Seal needed between a lift-out dust bin and the fixed air inlet in front of it, in a floor robot.

Take the inlet's centre as datum. The inlet is 54.5 × 14.5 with 3 mm corners, in a flat seat 63 × 23. The bin's flat face has an opening 54.4 × 14.4 in line with it. Both faces lean 3.5° from upright, so the bin wedges in as it comes down from above. Seated, they are 2.1 mm apart and parallel.

The bin slides past at every emptying. The air is dusty, at up to 1,500 Pa below the room's pressure. A spring must be able to lift the bin again, so the seal may press on it with 5 N at most. We build 50,000 robots a year, with one seal in each.

Soft foam suits a gap that closes by wedging: it needs little force and forgives a bin that sits slightly askew. I cut a plain frame from 3 mm adhesive-backed sheet with a steel-rule die. In the 2.1 mm gap it is squeezed by 0.9 mm, or 30%.

The opening is 54 × 14, so the foam overhangs the inlet by only 0.25 mm a side. The frame is 4 mm wide, 62 × 22 outside, and leaves 0.5 mm of the seat free all round for placing it. Its area is about 570 mm². At an estimated 4 kPa that presses with 2.3 N, below the 5 N allowed and well above the suction's 1.5 kPa.

The adhesive goes on the fixed seat. The bin rubs the foam over the last 0.9 / sin 3.5° = 15 mm of its way, so wear is to be tested.

CAD program (FreeCAD, mm):

```python
"""Inlet gasket."""

import FreeCAD as App
import Part
from FreeCAD import Vector

INLET = (54, 14)
GASKET_T = 3
GASKET_W = 4


def slab(size, z0, z1, r, grow=0):
    """A centred block from z0 to z1, grown on all sides, with its upright edges rounded."""
    length, width = size[0] + 2 * grow, size[1] + 2 * grow
    block = Part.makeBox(length, width, z1 - z0, Vector(-length / 2, -width / 2, z0))
    upright = [e for e in block.Edges if e.BoundBox.ZLength > (z1 - z0) / 2]
    return block.makeFillet(r, upright)


size = INLET

seal = slab(size, 0, GASKET_T, r=3 + GASKET_W, grow=GASKET_W)
seal = seal.cut(slab(size, 0, GASKET_T, r=3))

result = seal
Part.show(result)
```
